Grit thrown up by the belt must be kept off the front seal of a pulley's bearing. This part does that. It stands still while the pulley turns round it.

Take the front face of the bearing's inner ring as z = 0, with z forward. That ring covers radii from 8.5 to 12.2 mm. An M10 bolt with a 22 mm flange clamps your part against it with about 25 kN, and the joint must not relax.

Everything further out spins at up to 12,000 rpm: the seal, 0.5 mm below z = 0; the outer ring's face at z = 0, from radius 17.3 mm; and the pulley's hub, which reaches z = 1.8 at a radius of 23 mm. There, ribs start lower, at z = 1.2, and climb outward by 1 mm in 2 to the pulley's rim, at a radius of 28.6 mm. Keep at least 0.5 mm from all but the seal.

Salt water, -40 to +120 °C, 200,000 a year.

The clamp decides the material: plastic would creep under 25 kN, so this is 1 mm DC01 steel. It is blanked, drawn, trimmed and pierced in dies, then zinc plated against salt.

The middle is flat out to a radius of about 13 mm, which covers the inner ring and gives the bolt's flange a full seat. The hole is 10.5 mm. From there the sheet rises steeply as a cone and is well clear of the outer ring's face at 17.3 mm. It levels off at a height of 6.5 mm and turns back in a skirt with an outer radius of 23.7 mm.

The skirt's edge is at z = 2.8, just 1.0 mm in front of the pulley's hub. Grit has to pass that narrow gap to reach the seal, and the spinning hub tends to throw it out again.

The sheet keeps one thickness throughout and has no undercut, so it can be drawn straight.

CAD program (CadQuery, mm):

```python
"""Dust shield."""

from math import atan2, tan
import cadquery as cq

SHIELD_R, SHIELD_T, SHIELD_H, SHIELD_SKIRT, SHIELD_BEND = 23.7, 1, 6.5, 3.7, 2
DISH_R, DISH_BEND, CROWN_R = 13.6, 1, 17.4
SHIELD_HOLE = 10.5


def outline(*corners):
    """A face through corners (u, v) or (u, v, radius)."""
    points = [c[:2] for c in corners]
    face = cq.Sketch().polygon(points + points[:1])
    for u, v, radius in (c for c in corners if len(c) == 3):
        face = face.reset().vertices(cq.selectors.NearestToPointSelector((u, v, 0))).fillet(radius)
    return face.reset()


def turned(*corners):
    """The body of revolution through corners (r, z) or (r, z, radius)."""
    return cq.Workplane("XZ").placeSketch(outline(*corners)).revolve(360, (0, 0, 0), (0, 1, 0))


def shield_faces():
    """Corners of the shield's back and front, from the hole outward."""
    t, edge_z = SHIELD_T, SHIELD_H - SHIELD_SKIRT
    shift = t * tan(atan2(SHIELD_H - t, CROWN_R - DISH_R) / 2)
    back = [
        (SHIELD_HOLE / 2, 0),
        (DISH_R + shift, 0, DISH_BEND + t),
        (CROWN_R + shift, SHIELD_H - t, SHIELD_BEND),
        (SHIELD_R - t, SHIELD_H - t, SHIELD_BEND),
        (SHIELD_R - t, edge_z),
    ]
    front = [
        (SHIELD_HOLE / 2, t),
        (DISH_R, t, DISH_BEND),
        (CROWN_R, SHIELD_H, SHIELD_BEND + t),
        (SHIELD_R, SHIELD_H, SHIELD_BEND + t),
        (SHIELD_R, edge_z),
    ]
    return back, front


back, front = shield_faces()
result = turned(*back, *front[::-1])
```
